- Brings argon through a hollow spindle to the inside of a pipe being welded. It stands still while the pipe turns.
- Datum: the rear end of a plastic guide bush, bored 16.1 mm for 55 mm. A thumb screw there holds the lance at any depth.
- The spindle's 25 mm bore runs from 72 to 212 mm; the chuck's face is at 282 mm.
- The gas must come out at least 500 mm beyond the chuck's face, in pipes with a bore of 25 mm or more, without touching them.
- Rear end: a compression fitting for 16 mm tube, which covers 18 mm and stays outside the bush.
- Front end: a diffuser with a 13.03 mm spigot, 12 mm long; its ports lie 10 mm beyond the tube.
- Up to 25 l/min, next to hot welds. 80 a year.

Fitting and bush both call for 16 mm outside, so standard tube does the job, sawn to length. Type 304 stays clean in the purge gas and stands the heat beside a weld.

The length is 860 mm. Pushed in until the fitting meets the bush, it puts the ports 860 - 18 + 10 = 852 mm from the datum, 570 mm beyond the chuck.

A wall of 2 mm leaves metal round the diffuser's seat. A thicker one wouldn't sag less, since it weighs more too. With 787 mm free it sags about 0.9 mm with the diffuser on, and the bush's play adds 0.1 × 787/55 = 1.4 mm. That stays inside the 4.5 mm of room round it in a 25 mm bore. The 12 mm passage lets 25 l/min through at under 4 m/s.

The front end is reamed to 13 mm, 14 mm deep, with a small lead-in. The diffuser presses in there with 0.03 mm of grip, and 1.5 mm of wall remains. The outside is polished to slide through the bush.

The model, in CadQuery:

```python
"""Purge lance. z runs forward from the tube's own rear end, which lies 18 mm behind the guide bush's rear end when the lance is fully in."""

import cadquery as cq

LEAD_IN = 0.5  # chamfer at the mouth of the diffuser's seat
LANCE_LENGTH = 860
LANCE_D = 16
LANCE_WALL = 2
DIFFUSER_SEAT = 13
SEAT_DEPTH = 14

lance = (
    cq.Workplane("XY")
    .circle(LANCE_D / 2)
    .circle(LANCE_D / 2 - LANCE_WALL)
    .extrude(LANCE_LENGTH)
)

# A fitted bore with its lead-in.
seat = (
    cq.Workplane("XY", origin=(0, 0, LANCE_LENGTH - SEAT_DEPTH))
    .circle(DIFFUSER_SEAT / 2 + LEAD_IN)
    .extrude(SEAT_DEPTH)
    .intersect(
        cq.Workplane("XZ")
        .moveTo(0, LANCE_LENGTH - SEAT_DEPTH)
        .lineTo(DIFFUSER_SEAT / 2, LANCE_LENGTH - SEAT_DEPTH)
        .lineTo(DIFFUSER_SEAT / 2, LANCE_LENGTH - LEAD_IN)
        .lineTo(DIFFUSER_SEAT / 2 + LEAD_IN, LANCE_LENGTH)
        .lineTo(0, LANCE_LENGTH)
        .close()
        .revolve(360, (0, 0, 0), (0, 1, 0))
    )
)

result = lance.cut(seat)
```
